Please design the nut that locks a damper's adjusting screw in a cover of a pneumatic swivel drive. The screw has an M20 × 1.5 thread and ends in a 13 mm hexagon, over which the nut must pass. Datum is the outer face of the 28 mm steel sealing washer under the nut. From there at least 21 mm of thread stands out, whatever the setting. The nut has to press the washer down so that it seals against 7 bar.

A fixed steel post rises 3.3 mm above the datum, and its nearest edge is 16.6 mm from the screw's axis. The nut must turn freely past it.

The damper pushes the screw outwards with up to 1.7 kN at the end of a swing, half a million times a year at most. Coolant reaches the nut. We need 600 a year.

The post decides the hexagon. A common M20 nut, 30 mm across flats, has corners at 17.3 mm radius and would strike the edge at 16.6 mm. I take 24 mm across flats: the corners lie at 13.9 mm, which clears the post by 2.7 mm and stays within the 28 mm washer.

That leaves a 2 mm wall outside the thread, so I choose C45 steel. A clamp force above the damper's 1.7 kN keeps the nut seated. Even at 5 kN, the face between the 20 mm thread and the 23.8 mm chamfer edge carries only 5,000 / 131 = 38 MPa.

The height is 12 mm. It holds eight turns of thread, and more than 9 mm of screw still stands out beyond it.

Drawn hexagon bar already has the flats, so the nut is sawn off, faced, chamfered and tapped on the lathe. Both ends are chamfered alike, so it fits either way round. Nickel plating protects it from coolant.

The part in FreeCAD (millimetres):

```python
"""Lock nut."""

import math
import FreeCAD as App
import Part
from FreeCAD import Vector

ADJUSTER_D = 20
LOCK_NUT_AF, LOCK_NUT_T = 24, 12


def turned(points):
    """The half section of a round piece, from (diameter, z) points."""
    half = [Vector(d / 2, 0, z) for d, z in points]
    return Part.Face(Part.makePolygon(half + half[:1]))


def hexagon(across_flats):
    radius = across_flats / 2 / math.cos(math.radians(30))
    corners = [
        Vector(radius * math.cos(math.radians(60 * i)), radius * math.sin(math.radians(60 * i)), 0)
        for i in range(6)
    ]
    return Part.Face(Part.makePolygon(corners + corners[:1]))


def nut_profile(across_flats, high):
    """From one face over the corners to the other."""
    corners, edge = round(across_flats / math.cos(math.radians(30)) + 0.1, 1), 0.05 * across_flats
    return [(across_flats - 0.2, 0), (corners, edge), (corners, high - edge), (across_flats - 0.2, high)]


d = ADJUSTER_D
across_flats = LOCK_NUT_AF
high = LOCK_NUT_T

flats = hexagon(across_flats)
nut = turned([(d, 0), *nut_profile(across_flats, high), (d, high)]).revolve(Vector(0, 0, 0), Vector(0, 0, 1), 360)
nut = nut.common(flats.extrude(Vector(0, 0, high)))

result = nut
Part.show(result)
```
